Torque from a servo, up to 3.8 N m, reaches a belt pulley through this shaft. All positions count from the pulley's middle. The pulley is 16 mm wide with a 10 mm bore and is held by a 3 mm cross pin at the middle. Bearings with a 10 mm bore, 5 mm wide, sit on both sides with their outer faces at 16 mm. On the motor's side, a clamping coupling hub with a 10 mm bore spans 29 to 40 mm, reached through a 13 mm hole. On the other side a cover leaves room only up to 17 mm. The belt pulls with up to 800 N, spread over 15 mm at the middle. The cross pin is fitted after the shaft is in its housing, so the shaft must be turned into line from the covered side. We build 300 a year.

The pulley and both bearings share one bore size, so the shaft is a plain bar without shoulders, 56 mm long. It is turned and ground from C45.

Over the bearings and pulley it measures 10.01 mm, a light press fit in the bearings. Beyond the bearing on the motor's side it drops to 9.99 mm, so the coupling slides on before it is clamped. The other end stops flush with the bearing, 1 mm short of the cover.

The 3 mm cross hole is the weakest section. The belt bends the shaft there with 400 × (13.5 − 3.75) = 3.9 N m, and the hole leaves a section modulus of about 48 mm³, so the bending stress is 81 MPa. The servo's 3.8 N m twists the same section, which has about 146 mm³ left against torsion, and adds 26 MPa of shear. Together they make √(81² + 3 × 26²) = 93 MPa. That is low for C45, even with the notch.

A slot 1.6 mm wide in the covered end runs in line with the cross hole. A screwdriver turns the shaft, and the slot shows where the hole points.

The model, in CadQuery:

```python
"""Drive shaft."""

import cadquery as cq

BEARING_BORE = 10
BEARING_W = 5
EDGE = 0.5
PULLEY_W = 16
HUB_L = 3
CROSS_PIN_D = 3
BEARING_Y = PULLEY_W / 2 + HUB_L
CLIP_Y = BEARING_Y + BEARING_W
JOURNAL_D, STUB_D, SHAFT_END = 10.01, 9.99, 40  # 10 m5 in the bearings and the pulley's H7 bore, 10 g6 in the coupling
TURN_SLOT_W, TURN_SLOT_DEPTH = 1.6, 1.5  # in the shaft's end, in line with its cross hole

shaft = (
    cq.Workplane("XY", origin=(0, 0, -CLIP_Y))
    .circle(JOURNAL_D / 2)
    .extrude(2 * CLIP_Y)
    .faces(">Z")
    .workplane()
    .circle(STUB_D / 2)
    .extrude(SHAFT_END - CLIP_Y)
    .faces("<Z or >Z")
    .edges()
    .chamfer(EDGE)
)

cross_hole = cq.Workplane("YZ").circle(CROSS_PIN_D / 2).extrude(BEARING_BORE, both=True)
turn_slot = cq.Workplane("XY", origin=(0, 0, -CLIP_Y)).box(
    2 * BEARING_BORE, TURN_SLOT_W, TURN_SLOT_DEPTH, centered=(True, True, False)
)

result = shaft.cut(cross_hole).cut(turn_slot)
```
